A rear motor of a small quadcopter stands on two struts that meet under it. This is the rearward one on the left. Seen with its underside up, the motor's axis is the origin and the strut runs toward -x.

- The other strut lies on the +y side, 21 degrees away. The two share the motor's seat along the line that halves this angle. The other one has a tongue there, 1.8 mm high, tapering from 8.5–16.5 mm from the axis at its foot to 11–14 mm at its top.
- Motor: four M3 screws on a 19 mm circle, at 45 degrees to that line. A 5.7 mm screw head spins in the middle, below the seat.
- Root: between flat plates 8 mm apart, with M3 bolts at 127 and 143 mm.
- Load: up to 25 N upward at the motor. Either strut should bear it alone.
- Outdoors, as light as possible, 3,000 a year.

Routed from 8 mm 7075 plate and anodised, the strut fills the gap between the plates.

It owns half of the motor's seat, with two of the four screw holes. A notch takes the other strut's tongue with 0.1 mm between the faces, so that the two locate each other before the motor is screwed down. The seat's outer end is rounded to a 7.5 mm radius.

The leg is 9 mm wide and widens to 11 mm at the root, which leaves 3.9 mm of metal on each side of the bolt holes. A channel in the underside, 6 mm wide and 6 mm deep, runs from 27 to 120 mm. It leaves 1.5 mm walls and a 2 mm top.

If this strut bore all 25 N, the stress near the channel's inner end would be at most 25 × 117 / 40.8 = 72 MPa. That is well within 7075.

CAD program (CadQuery, mm):

```python
"""Left aft strut."""

import cadquery as cq

M3_CLEAR = 3.2
ARM_T = 8
FORE_SWEEP = 51
AFT_SWEEP = 30
AFT_REACH = 143
BOLT_PITCH = 16
STRUT_W = 9
ROOT_W = 11
STRUT_CHANNEL = (6, 6, 27)
CHANNEL_END = 7  # short of the outer bolt
TRUSS_HALF = (FORE_SWEEP - AFT_SWEEP) / 2
MOTOR_PCD = 19  # four M3 on the usual 19 mm circle of 7 inch motors
LOBE_R, BUMPER_R, SHAFT_RELIEF, INSIDE_R, KEY_GAP = 5, 7.5, 12, 2.5, 0.1


def motor_pad():
    return (
        cq.Workplane("XY")
        .circle(MOTOR_PCD / 2)
        .extrude(ARM_T)
        .polarArray(MOTOR_PCD / 2, 45, 360, 4)
        .circle(LOBE_R)
        .extrude(ARM_T)
    )


def motor_holes():
    return (
        cq.Workplane("XY")
        .circle(SHAFT_RELIEF / 2)
        .polarArray(MOTOR_PCD / 2, 45, 360, 4)
        .circle(M3_CLEAR / 2)
        .extrude(ARM_T)
    )


def channel(size, reach):
    """Lightens an arm between its motor pad and its root. Arms are built underside up."""
    width, depth, start = size
    end = reach - BOLT_PITCH - CHANNEL_END
    return (
        cq.Workplane("XY", origin=(0, 0, ARM_T))
        .center(-(start + end) / 2, 0)
        .slot2D(end - start, width)
        .extrude(-depth)
    )


def strut(reach, side):
    """One leg of a rear truss. It owns half of the motor pad, and keys into the other leg along their common face."""
    key = [(-60, 0), (-16.5, 0), (-14, 1.8), (-11, 1.8), (-8.5, 0), (20, 0)]
    other_half = (
        cq.Workplane("XY")
        .polyline([(x, y - side * KEY_GAP / 2) for x, y in key] + [(20, side * 20), (-60, side * 20)])
        .close()
        .extrude(ARM_T)
        .edges("|Z")
        .filter(lambda e: -17 < e.Center().x < -8)
        .fillet(INSIDE_R)
    )
    turn = ((0, 0, 0), (0, 0, 1), -side * TRUSS_HALF)
    shoulder = BOLT_PITCH + ROOT_W / 2 - reach

    bumper = cq.Workplane("XY").center(MOTOR_PCD / 2, 0).circle(BUMPER_R).extrude(ARM_T)
    arm = (
        cq.Workplane("XY")
        .moveTo(0, STRUT_W / 2)
        .lineTo(shoulder + 8, STRUT_W / 2)
        .lineTo(shoulder, ROOT_W / 2)
        .lineTo(-reach, ROOT_W / 2)
        .threePointArc((-reach - ROOT_W / 2, 0), (-reach, -ROOT_W / 2))
        .lineTo(shoulder, -ROOT_W / 2)
        .lineTo(shoulder + 8, -STRUT_W / 2)
        .lineTo(0, -STRUT_W / 2)
        .close()
        .extrude(ARM_T)
    )
    # every corner of the outline; the root's round end runs on smoothly
    leg = (
        motor_pad()
        .union(bumper)
        .rotate(*turn)
        .union(arm)
        .edges("|Z")
        .filter(lambda e: 1 - reach < e.Center().x < 14)
        .fillet(INSIDE_R)
    )
    bolts = (
        cq.Workplane("XY")
        .pushPoints([(-reach, 0), (BOLT_PITCH - reach, 0)])
        .circle(M3_CLEAR / 2)
        .extrude(ARM_T)
    )
    return (
        leg.cut(other_half.rotate(*turn))
        .cut(motor_holes().rotate(*turn))
        .cut(bolts)
        .cut(channel(STRUT_CHANNEL, reach))
    )


def make_right_aft_strut():
    return strut(AFT_REACH, -1)


result = make_right_aft_strut().mirror("XZ")
```
